The only control on a floor robot is a latching switch under its roof; this part brings it to the user's finger. Heights are in mm from the circuit board's top face, on the switch's axis.
- Switch: body 8.5 square up to 8.2; square stem of 3.3 up to 12.5; travel 2.5, with the stops inside the switch.
- Roof: round hole, 17 in diameter, narrowing to 16.9; guide's lower edge at 10.3, where a lead-in widens the hole to 17.8; upper surface at 14.0.
- Two lamps of 3.8 diameter stand 13.9 from the axis.
- It must not fall out or be pulled out, and must not rub in the hole. It is fitted to the switch before the roof goes on.
- Finger force: a few newtons, several times a day.
- 200,000 a year.

The roof comes down over the button last, and that gives a simple way to keep it in: a flange. At 18.4 mm it is wider than the 17 mm hole and its 17.8 mm mouth, and it rests 0.5 mm under the guide.

The cap itself is 16 mm in diameter, with 0.5 mm of air all round, so the stem alone guides it and it can't rub. It stands 0.4 mm proud of the roof, where a finger finds it.

It is an ABS moulding, hollow, with 1.5 mm side walls. The hollow, 13 mm across, passes over the switch's body, whose corners measure 12 mm across. Inside the top, a block with a 3.24 mm square socket, 1.4 mm deep, presses onto the 3.3 mm stem. That depth is limited: with the button fully down, the block still clears the switch's body by 0.4 mm.

The mould parts under the flange, and the cap's inner and outer walls are drafted from there.

CAD program (build123d, mm):

```python
"""Button. Its origin is on the axis at the flange's underside, 8.6 above the board's top face; HEIGHT and the sizes that end in _Z are heights above the floor."""

from build123d import *

DRAFT, RIB_DRAFT = 1, 0.6
WALL, RIB = 1.5, 1.2
HEIGHT = 62
BUTTON_D = 16
BUTTON_Z = 56.2
BUTTON_GRIP = 1.4
BOARD_Z = 46
BOARD_T = 1.6
SWITCH_OUT = 12.5
SWITCH_STEM = 3.3
BOARD_TOP_Z = BOARD_Z + BOARD_T
UP = (Align.CENTER, Align.CENTER, Align.MIN)
DOWN = (Align.CENTER, Align.CENTER, Align.MAX)
CUT = Mode.SUBTRACT


def drafted(height, angle=RIB_DRAFT, mode=Mode.ADD, sketch=None):
    """Extrudes the last sketch up or down; its walls lean in by the draft angle."""
    solids = []
    for solid in extrude(sketch, amount=height, dir=(0, 0, 1), mode=Mode.PRIVATE).solids():
        box = solid.bounding_box()
        start = Plane((0, 0, box.min.Z if height > 0 else box.max.Z), z_dir=(0, 0, height))
        solids.append(solid.draft([f for f in solid.faces() if abs(f.normal_at().Z) < 0.01], start, angle))
    return add(solids, mode=mode)


stem_top = BOARD_TOP_Z + SWITCH_OUT - BUTTON_Z
with BuildPart() as button:
    with BuildSketch():
        Circle(BUTTON_D / 2)
    drafted(HEIGHT - BUTTON_Z, DRAFT)
    fillet(button.edges().sort_by(Axis.Z)[-1], 0.8)
    Cylinder(BUTTON_D / 2 + RIB, RIB, align=UP)
    with BuildSketch():
        Circle(BUTTON_D / 2 - WALL)
    drafted(stem_top, DRAFT, CUT)
    with Locations((0, 0, stem_top)):  # square socket, tight on the switch's stem
        Box(SWITCH_STEM + 2 * RIB, SWITCH_STEM + 2 * RIB, BUTTON_GRIP, align=DOWN)
        Box(SWITCH_STEM - 0.06, SWITCH_STEM - 0.06, BUTTON_GRIP, align=DOWN, mode=CUT)

result = button.part
```
